A screed's detachable crossbeam hangs from a bar and leans back against its carrier. On each side something must carry that lean into the beam's rear wall, which is 4 mm steel, and hold the wall 5 mm ahead of the carrier so that the holes for a locking pin line up.

Measured from the machine's middle and the floor, the carrier's 10 mm cheek bears at 145 to 155 mm. A hand screw with an 8 mm tip presses forward at 90 mm out and 875 mm up. The wall reaches from 800 to 895 mm up, and a hook stands on it from 175 mm outward. Each side sees up to 1.5 kN in bumps, in wet grout. The shop needs 80 a year.

Cheek and screw press on the same thin wall 60 mm apart, so one plate can serve both. I laser-cut it from 5 mm S235, which gives the stand-off without machining, weld it to the wall and powder-coat it.

It spans 76 to 170 mm from the middle. That leaves 10 mm of plate inside the screw's tip and 5 mm to the hook for a weld. In height it runs from 835 to 890 mm, just below the wall's top edge.

The cheek bears on 10 × 55 mm, so 1.5 kN gives under 3 MPa. Under the screw's tip it is 1,500 N / 50 mm² = 30 MPa, which the plate spreads before it reaches the 4 mm wall. The corners have a 4 mm radius. Mild steel is ample at these stresses and welds readily to the beam.

The model, in build123d:

```python
"""Stop pad."""

from build123d import *

STOP_PAD, STOP_PAD_T = (76, 170, 835, 890), 5  # the hung head leans on these, with the lock pin's holes in line


def outline(points, r=0, mode=Mode.ADD):
    """A polygon with rounded corners, in the open sketch."""
    with BuildSketch() as shape:
        Polygon(*points, align=None)
        if r:
            fillet(shape.vertices(), r)
    add(shape.sketch, mode=mode)


def panel(x0, x1, y0, y1, r=0, mode=Mode.ADD):
    outline([(x0, y0), (x1, y0), (x1, y1), (x0, y1)], r, mode)


with BuildPart() as pad:
    with BuildSketch():
        panel(*STOP_PAD, 4)
    extrude(amount=STOP_PAD_T / 2, both=True)

result = pad.part
```
